Design a cover for three spur gears on the side of a robot's wrist. It also carries the middle gear.

Take the wrist's flat side face as datum, with the first gear's axis as origin and x toward the third. The gears stand at x = 0, 39 and 78, are 42 mm across and end 12 mm above the face; the outer two shafts end at 15 mm. The middle gear runs on a pin with a 12.035 mm shank, whose shoulder must sit 10 mm above the face. A recess in this gear's outer end, 24.5 mm wide and 2 mm deep, leaves room for the pin's support. Round the first axis the face has an open bearing bore of 78 mm; round the third, screw heads lie within 30 mm radius.

The face is an oval: radius 58 at x = 0, radius 45 at x = 76. It has M5 threads at (−45, ±18), (0, ±48), (54, ±39) and (104, ±27), and 4 mm dowels at (28, ±45). Two 9 mm holes at (12, ±45) run through to the wet side, and the joint must close them. A gasket squeezed to 0.4 mm seals it.

At peak torque the pin takes 710 N. Grease inside, which must be renewable; splashed water outside. Quantity: 400 a year.

The cover is also a bearing bracket: the middle gear's centre distance depends on it. It is sand cast in aluminium A356 and milled on the joint, the pin's seat and the screw seats. Two 4.02 mm holes on the dowels place it. The screw seats lie 21 mm above the wrist's face, but the two at (104, ±27) only 11 mm, with screws 10 mm shorter. At 21 mm the cover has drawn in so far there that about 0.4 mm of metal would be left beside the hole, and the head would overhang by about 1 mm. At 11 mm about 2.7 mm is left, and the whole head is carried. These two seats are milled out through the cover's edge, or a skin of less than 0.5 mm would be left standing there.

Its outline follows the oval face, and it rises 27 mm. Inside, three round rooms of 79, 48 and 62 mm clear the open bore, the gears and the screw heads. The middle one leaves at least 3 mm round its 42 mm gear. The outer two are 18 mm deep, 3 mm past the shaft ends. The rooms' walls widen by at least 2° toward the joint, for without draft the sand would tear. This adds 0.6 mm a side to the middle room.

A boss in the middle room is faced at 10 mm above the wrist's face and bored 12 mm wide and 12 mm deep for a pressed pin. The gear then runs close to the boss, so the 710 N bends the pin very little. About 5 mm of metal is left over the bore, which keeps water out. An M10 x 1 plug hole over the first gear's room takes grease. With this hole alone the grease couldn't be renewed, for air and old grease would have no way out. They leave by a second M10 x 1 plug hole at (92, 0), over the third gear's room. Each hole has a 15 mm seat 25 mm above the wrist's face.

The part in CadQuery (millimetres):

```python
"""Gear cover. The wrist's face lies at y = -66 and the cover rises from it toward -y; x is the brief's x, and z is the brief's y."""

import math
import cadquery as cq


def polar(radius, angle):
    return radius * math.cos(math.radians(angle)), radius * math.sin(math.radians(angle))


CLEAR = 5.5  # M5
STOCK = 3  # on the machined faces of castings
DRAFT = 2
LEAD_IN = 0.5
DRILL_POINT = 140
GASKET_SQUEEZED = 0.4
COVER_FACE = -66
COVER_HIGH = 27
COVER_R, COVER_END_R, COVER_LONG = 58, 45, 76
SPUR_STEP = 1.5 * 26  # module and teeth
COVER_SCREWS = [(x, side * z) for x, z in ((-45, 18), (0, 48), (54, 39), (104, 27)) for side in (1, -1)]
COVER_DOWELS = [(28, 45), (28, -45)]
COVER_ROOMS = ((0, 79), (SPUR_STEP, 48), (2 * SPUR_STEP, 62))  # x and diameter, round the open bore, the middle gear and the screw heads
COVER_LAYERS = ((-STOCK, 0), (14, 1), (22, 3.5), (COVER_HIGH, 8))  # height, and how far the outline is drawn in
COVER_HOLES = COVER_SCREWS[:-2]
END_HOLES = COVER_SCREWS[-2:]  # near the edge, which draws in higher up
COVER_PLUGS = [(-20, -13), (92, 0)]  # grease for the spur gears goes in at the first, and air and old grease leave by the second


def level(high):
    """The workplane at a height above the wrist's face."""
    return cq.Workplane("XZ", origin=(0, COVER_FACE - high, 0))


def turn(profile, x, z=0):
    """Revolves points (diameter, height above the wrist's face) about an upright axis."""
    return (
        cq.Workplane("XY", origin=(x, COVER_FACE, z))
        .polyline([(d / 2, -high) for d, high in profile])
        .close()
        .revolve(360, (0, 0, 0), (0, 1, 0))
    )


def oval(plane, r0, r1, long):
    """Two arcs and their tangents, on the plane."""
    angle = math.degrees(math.acos((r0 - r1) / long))
    (x0, y0), (x1, y1) = polar(r0, angle), polar(r1, angle)
    return (
        plane.moveTo(x0, y0)
        .threePointArc((-r0, 0), (x0, -y0))
        .lineTo(long + x1, -y1)
        .threePointArc((long + r1, 0), (long + x1, y1))
        .close()
        .val()
    )


def gear_cover_form():
    outlines = [oval(level(high), COVER_R - inset, COVER_END_R - inset, COVER_LONG) for high, inset in COVER_LAYERS]
    return cq.Workplane(obj=cq.Solid.makeLoft(outlines))


def gear_cover_core():
    widen = 2 * math.tan(math.radians(DRAFT))  # what each mm toward the joint adds to a room's diameter
    x, d = COVER_ROOMS[1]
    core = turn([(0, 17), (d, 17), (d + 41 * widen, -24), (0, -24)], x)
    for x, d in COVER_ROOMS[::2]:
        core = core.union(turn([(0, 18), (d - 12, 18), (d, 6), (d + 30 * widen, -24), (0, -24)], x))
    return core.cut(turn([(0, 8), (18, 8), (20, 17), (20, 20), (0, 20)], SPUR_STEP))  # boss of the idler


cover = gear_cover_form().cut(gear_cover_core())

# joint face
cover = cover.cut(level(GASKET_SQUEEZED).center(32, 0).rect(192, 128).extrude(-2 * STOCK))

# seat of the idler
cover = cover.cut(
    turn([(0, 4), (26, 4), (26, 10), (12 + 2 * LEAD_IN, 10), (12, 10 + LEAD_IN), (12, 22), (0, 22)], SPUR_STEP)
)

# screws
cover = cover.cut(level(21).pushPoints(COVER_HOLES).circle(10 / 2).extrude(8))
for x, z in END_HOLES:  # the cutter runs out through the edge, so that no skin is left
    side = math.copysign(1, z)
    cover = cover.cut(
        level(11).center(x + 5, z + 5 * side).slot2D(2 * math.hypot(5, 5) + 10, 10, 45 * side).extrude(18)
    )
cover = cover.cut(level(21).pushPoints(COVER_HOLES).circle(CLEAR / 2).extrude(-21))
cover = cover.cut(level(11).pushPoints(END_HOLES).circle(CLEAR / 2).extrude(-11))

# reamed holes for the dowels
d, drilled = 4.02, 3.82
reamed = GASKET_SQUEEZED + 7
tip = reamed + 1 + drilled / 2 / math.tan(math.radians(DRILL_POINT / 2))
for x, z in COVER_DOWELS:
    cover = cover.cut(
        turn(
            [(0, GASKET_SQUEEZED), (d, GASKET_SQUEEZED), (d, reamed), (drilled, reamed), (drilled, reamed + 1), (0, tip)],
            x,
            z,
        )
    )

# grease plugs
cover = cover.cut(level(COVER_HIGH - 2).pushPoints(COVER_PLUGS).circle(15 / 2).extrude(2 * STOCK))
cover = cover.cut(level(COVER_HIGH - 2).pushPoints(COVER_PLUGS).circle(10 / 2).extrude(-10))

result = cover
```
